Lower half of a swinging arm that carries one motor of a pocket quadcopter. x from the pivot, z from the ground, motor axis x 15.5; angles from outward; mm.
- Pivot: post 4.9 at z 8, narrowing to 4.81 at its top, z 12.4; above it a boss, 3.2 growing to 3.35 under a roof at z 19. Sill below the arm: z 9.7.
- Upper half: joint z 12.4, hub bore 7.5, with a 5.76 hole through its roof, z 16.05 to 17; outboard barb reaching 5.25 from the motor axis, catch z 14.6.
- Motor 6 x 15, underside z 4.2; two 0.5 leads run from there to the hub.
- Removable guard: collar bore 8.18, z 4.4 to 8.6, V notches 3.76 x 1.48 at ±120°, 3.9 slot at 180°; leaves downward at 10 N.
- Detent spring below the hub: two 1.2 pegs, 1.4 long, radius 3.6, ±24°.
- Foot: barbed 1.7 stud, grip length 1.15, seat z 1.4.
- Thrust 15 g.
- 400,000 a year.

Thrust is slight, so the interfaces set the shape. I mould it in ABS, drawn along the pivot.

The hub has two tapered bores, one for the post and one for the boss, and a sleeve carries the upper one to z 18.8. With 0.08 mm of play a side over about 8 mm, the arm rocks 2 x 0.08/8 = 0.02 rad. The sleeve also keeps the leads off the boss.

The motor stands in a 6.06 mm cup, 0.1 mm above a ledge at z 4.1. Its leads turn below it and rise in a duct on the pod's inner side, 1.9 mm wide inside.

A loop outboard springs over the upper half's barb, on two legs 1.2 mm wide. Crush ribs on a lip hold the hub end.

For the guard there are two V keys against turning and two 0.15 mm pips that catch under the collar. The pips are undercut, and they are the reason for two small slides in the tool.

CAD program (FreeCAD, mm):

```python
"""Lower arm."""

import math
import FreeCAD as App
import Part
from FreeCAD import Vector

WALL = 1.0
FRAME_WALL = 1.15
CORE_DRAFT = 0.6
EASE = 0.2  # lead-ins, and the inside corners of bores
SHUT_OFF = 3  # where one half of a mould shuts on the other
BARREL_Z0 = 7
BARREL_Z1 = 20
BARREL_FLOOR_Z, DECK_Z = BARREL_Z0 + WALL, BARREL_Z1 - WALL
POST_R = 2.45
POST_TOP_Z = 12.4
SPIGOT = 0.7
PIVOT_PLAY = 0.08
BOSS_TIP_Z, SLEEVE_TOP_Z = POST_TOP_Z - SPIGOT, DECK_Z - 0.2
END_PLAY = 0.1
ARM_LENGTH, ARM_WIDTH = 15.5, 4.6
ARM_Z0 = 9.8
ARM_SEAM_Z = 12.4
ARM_BOTTOM_R = 1.2
ARM_BLEND_R = 1
HUB_R = 4.7
HUB_WALL = 0.95
HUB_LIP, SLEEVE_R = 1.1, 2.85  # the sleeve runs on the frame's boss, and keeps the leads off it
POD_R = 4.6
SEAT_R, SEAT_Z0, SEAT_Z1 = 4.05, 4.4, 8.6  # carries the guard's collar
TOE_R, TOE_Z, TOE_FLOOR_Z, HEEL_Z = 2.8, 1.4, 2.55, 3.3
DUCT_WIDTH, DUCT_REACH, DUCT_BEND_R = 3.6, 5.55, 3
KEY_ANGLE, KEY_WIDTH, KEY_DEPTH = 120, 3.6, 1.4
PIP = 0.15
PIP_WIDTH = 1.6
PIP_RAMP = 0.4
LOOP_X0, LOOP_X1, LOOP_WIDTH, LOOP_TOP_Z = 4.95, 6.05, 4.2, 15.6
LOOP_ROOT_Z, LOOP_GAP, LOOP_WINDOW = 9.7, 0.8, 1.8
BARB_TOP_Z = 14.6
FOOT_STUD = 1.7
SLIP, SNUG, CRUSH = 0.06, 0.02, 0.2  # on the diameter: play of a ribbed seat, interference of a snug one, and interference over crush ribs
STUD_ORBIT, STUD_ANGLE, STUD_D, STUD_H = 3.6, 24, 1.2, 1.4  # two studs drive the disc from the arm
MOTOR_D = 6
MOTOR_L = 15
MOTOR_Z = 19.2  # front face of the can
MOTOR_Z0 = MOTOR_Z - MOTOR_L
BOSS_D = 3.2
ORIGIN, X_AXIS, Z_AXIS = Vector(0, 0, 0), Vector(1, 0, 0), Vector(0, 0, 1)


def lean(height, angle):
    return height * math.tan(math.radians(angle))


def polygon(points):
    return Part.Face(Part.makePolygon(points + [points[0]]))


def turned(profile, x=0, y=0):
    """A body of revolution about an upright axis, from (radius, height) corners; a third number chamfers the corner."""
    points = []
    for i, (r, z, *cut) in enumerate(profile):
        corner = Vector(r, 0, z)
        if cut:
            for near in (profile[i - 1], profile[(i + 1) % len(profile)]):
                way = Vector(near[0], 0, near[1]) - corner
                way.normalize()
                points.append(corner + way * cut[0])
        else:
            points.append(corner)
    return polygon(points).revolve(ORIGIN, Z_AXIS, 360).translated(Vector(x, y, 0))


def post(radius, z0, z1, angle=CORE_DRAFT):
    """A round post or pin that narrows from z0 to z1."""
    return turned([(0, z0), (radius, z0), (radius - lean(abs(z1 - z0), angle), z1), (0, z1)])


def rib(x, y, length, width, z0, z1, angle=CORE_DRAFT):
    """A rib or pocket that narrows from z0 to z1 (widening, if its draft is negative)."""
    height = abs(z1 - z0)
    inset = lean(height, angle)
    body = Part.makeWedge(-length / 2, 0, -width / 2, inset - width / 2, inset - length / 2,
                          length / 2, height, width / 2, width / 2 - inset, length / 2 - inset)
    body = body.rotated(ORIGIN, X_AXIS, 90 if z1 > z0 else -90)
    return body.translated(Vector(x, y, z0))


def crush_ribs(wall, tip, z0, z1, count):
    """V ribs that stand from a round wall to the radius tip. They have a lead-in at z0 and end at z1."""
    rise, lead = tip - wall, math.copysign(0.4, z1 - z0)

    def section(apex, z):
        return polygon([Vector(apex, 0, z), Vector(apex - 2.5 * rise, 2 * rise, z), Vector(apex - 2.5 * rise, -2 * rise, z)])

    ramp = section(wall - rise / 2, z0).extrude(Vector(1.5 * rise, 0, lead))
    ridge = ramp.fuse(section(tip, z0 + lead).extrude(Vector(0, 0, z1 - z0 - lead)))
    return [ridge.rotated(ORIGIN, Z_AXIS, 360 * k / count) for k in range(count)]


def boss_radius(z):
    return BOSS_D / 2 + lean(z - BOSS_TIP_Z, CORE_DRAFT)


def beam(z, radius, start, wall=0):
    """Half of the arm's beam from its seam to z, or with a wall the channel in it."""
    way = math.copysign(1, z - ARM_SEAM_Z)
    half, height = ARM_WIDTH / 2 - wall, abs(z - ARM_SEAM_Z) - wall
    corners = [(-half, 0), (half, 0), (half - lean(height, CORE_DRAFT), way * height), (lean(height, CORE_DRAFT) - half, way * height)]
    section = polygon([Vector(start, y, ARM_SEAM_Z + dz) for y, dz in corners])
    body = section.extrude(Vector(ARM_LENGTH - 2 - start, 0, 0))
    far_z = ARM_SEAM_Z + way * height
    edges = [e for e in body.Edges if abs(e.CenterOfMass.z - far_z) < 1e-4 and abs(e.CenterOfMass.y) > 0.1]
    return body.makeFillet(max(radius - wall, 0.3), edges)


def beam_and_pod(z, radius, profile):
    """Half of the beam, blended into that half of the pod."""
    body = beam(z, radius, HUB_R - HUB_WALL).fuse(turned(profile, ARM_LENGTH)).removeSplitter()
    pod_x = ARM_LENGTH - POD_R
    edges = [e for e in body.Edges
             if pod_x - 0.1 < e.CenterOfMass.x < pod_x + 1 and abs(e.CenterOfMass.z - ARM_SEAM_Z) > 0.1]
    return body.makeFillet(ARM_BLEND_R, edges)


def keys():
    """The two V keys that set the guard straight."""
    x = SEAT_R - 0.6
    key = polygon([Vector(x, -KEY_WIDTH / 2, SEAT_Z1), Vector(x, 0, SEAT_Z1 - KEY_DEPTH), Vector(x, KEY_WIDTH / 2, SEAT_Z1)])
    key = key.extrude(Vector(2.6, 0, 0))
    return key.rotated(ORIGIN, Z_AXIS, KEY_ANGLE).fuse(key.rotated(ORIGIN, Z_AXIS, -KEY_ANGLE))


def latch_side():
    """All that lies beyond the leaning inner face of the latch loop."""
    foot = ARM_LENGTH + LOOP_X0 - lean(BARB_TOP_Z - SEAT_Z1, SHUT_OFF)
    return rib(foot + 0.95, 0, 1.9, 2 * LOOP_WIDTH, SEAT_Z1, LOOP_TOP_Z + 1, SHUT_OFF)


def lead_duct(reach, width, z0, z1, radius):
    """The duct on the pod's inner side; its foot follows the bend of the leads."""
    duct = rib(ARM_LENGTH - (reach + 1.2) / 2, 0, reach - 1.2, width, z0, z1)
    foot = [e for e in duct.Edges if abs(e.CenterOfMass.z - z1) < 1e-4]
    return duct.makeFillet(radius, [min(foot, key=lambda e: e.CenterOfMass.x)])


def lower_arm_rooms():
    """Channel, motor cup, lead duct and the gap behind the latch: what is open to the seam."""
    cup, duct, x = MOTOR_D / 2 + 0.03, DUCT_REACH - WALL, ARM_LENGTH + LOOP_X0
    gap = rib(x, 0, 2 * LOOP_GAP + 0.1, 6, LOOP_TOP_Z, LOOP_ROOT_Z).common(rib(x, 0, 4, LOOP_WIDTH + 0.7, LOOP_TOP_Z, LOOP_ROOT_Z, SHUT_OFF))
    return [beam(ARM_Z0, ARM_BOTTOM_R, HUB_R + 0.5, FRAME_WALL),
            turned([(0, ARM_SEAM_Z), (cup + 0.25, ARM_SEAM_Z), (cup + 0.07, ARM_SEAM_Z - 0.25), (cup, MOTOR_Z0 - END_PLAY), (cup - 0.45, MOTOR_Z0 - END_PLAY),
                    (TOE_R - 0.75, TOE_FLOOR_Z, EASE), (0, TOE_FLOOR_Z)], ARM_LENGTH),
            lead_duct(duct, DUCT_WIDTH - 1.7, ARM_SEAM_Z, TOE_FLOOR_Z, DUCT_BEND_R - WALL),
            gap.cut(latch_side())]


def loop_window():
    upper, lower = [rib(ARM_LENGTH + LOOP_X0, 0, 4, LOOP_WINDOW, ARM_SEAM_Z, z, angle)
                    for z, angle in ((BARB_TOP_Z + 0.05, SHUT_OFF), (SEAT_Z1, -CORE_DRAFT))]
    return upper.fuse(lower).removeSplitter().common(latch_side())


def hub_bores():
    """For the post and for the boss. Each tapers as its journal does, so the play is the same from end to end."""
    step = POST_TOP_Z + 2 * END_PLAY
    bottom, top = [POST_R + PIVOT_PLAY - lean(z - BARREL_FLOOR_Z, CORE_DRAFT) for z in (ARM_Z0, step)]
    neck, mouth = [boss_radius(z) + PIVOT_PLAY for z in (step, SLEEVE_TOP_Z)]
    return [turned([(0, ARM_Z0), (bottom + 0.3, ARM_Z0), (bottom, ARM_Z0 + 0.3), (top, step), (0, step)]),
            turned([(0, step), (neck, step), (mouth, SLEEVE_TOP_Z - 0.4), (mouth + 0.4, SLEEVE_TOP_Z), (0, SLEEVE_TOP_Z)])]


def pips():
    """Round like the seat, with a gentle ramp that wedges the collar up against its shoulder."""
    foot = SEAT_Z0 + PIP
    crest = foot - PIP_RAMP
    ring = turned([(0, HEEL_Z + 0.2), (SEAT_R - 0.4, HEEL_Z + 0.2), (SEAT_R + PIP, crest - 0.15), (SEAT_R + PIP, crest), (SEAT_R, foot), (0, foot)])
    pair = ring.common(Part.makeBox(PIP_WIDTH, 20, 20, Vector(-PIP_WIDTH / 2, -10, -10)))
    return pair.translated(Vector(ARM_LENGTH, 0, 0))


def latch_loop():
    """The part of the latch loop that stands above the seam."""
    loop = rib(ARM_LENGTH + (LOOP_X1 + POD_R) / 2, 0, LOOP_X1 - POD_R, LOOP_WIDTH, ARM_SEAM_Z, LOOP_TOP_Z)
    return loop.makeFillet(0.9, [e for e in loop.Edges if abs(e.CenterOfMass.z - LOOP_TOP_Z) < 1e-4 and abs(e.CenterOfMass.y) > 1])


lip, lip_z = HUB_R - HUB_WALL - SLIP / 2, ARM_SEAM_Z + HUB_LIP
arm = turned([(0, ARM_Z0), (HUB_R - 0.3, ARM_Z0), (HUB_R - 0.03, ARM_Z0 + 0.3), (HUB_R, ARM_SEAM_Z), (lip, ARM_SEAM_Z), (lip - 0.03, lip_z, EASE), (SLEEVE_R, lip_z),
              (SLEEVE_R - lean(SLEEVE_TOP_Z - lip_z, CORE_DRAFT), SLEEVE_TOP_Z, EASE), (0, SLEEVE_TOP_Z)])
solids = [ridge.rotated(ORIGIN, Z_AXIS, 60) for ridge in crush_ribs(lip - 0.03, lip + (SLIP + CRUSH) / 2, lip_z - 0.3, ARM_SEAM_Z, 3)]  # they grip the upper half's hub
solids += [
    beam_and_pod(ARM_Z0, ARM_BOTTOM_R, [(0, TOE_Z), (TOE_R, TOE_Z), (SEAT_R - 0.5, HEEL_Z), (SEAT_R, HEEL_Z + 0.5), (SEAT_R, SEAT_Z1),
                                        (POD_R - 0.07, SEAT_Z1), (POD_R, ARM_SEAM_Z), (0, ARM_SEAM_Z)]),
    keys().common(post(POD_R - 0.07, SEAT_Z1, SEAT_Z0)).translated(Vector(ARM_LENGTH, 0, 0)),
    lead_duct(DUCT_REACH, DUCT_WIDTH + 0.1, ARM_Z0 + 0.6, TOE_Z + 0.1, DUCT_BEND_R),
    pips(),
    rib(ARM_LENGTH + (LOOP_X1 + POD_R - 1) / 2, 0, LOOP_X1 - POD_R + 1, LOOP_WIDTH, ARM_SEAM_Z, SEAT_Z1 + 0.1),
    latch_loop(),
]
for solid in solids:
    arm = arm.fuse(solid).removeSplitter()

rooms = [loop_window(), *lower_arm_rooms(), *hub_bores()]
for angle in (-STUD_ANGLE, STUD_ANGLE):  # for the disc's studs
    a = math.radians(angle)
    rooms.append(Part.makeCylinder((STUD_D - SNUG) / 2, STUD_H + END_PLAY, Vector(STUD_ORBIT * math.cos(a), STUD_ORBIT * math.sin(a), ARM_Z0)))
rooms.append(Part.makeCylinder(FOOT_STUD / 2, TOE_FLOOR_Z - TOE_Z, Vector(ARM_LENGTH, 0, TOE_Z)))
for room in rooms:
    arm = arm.cut(room).removeSplitter()

result = arm
Part.show(result)
```
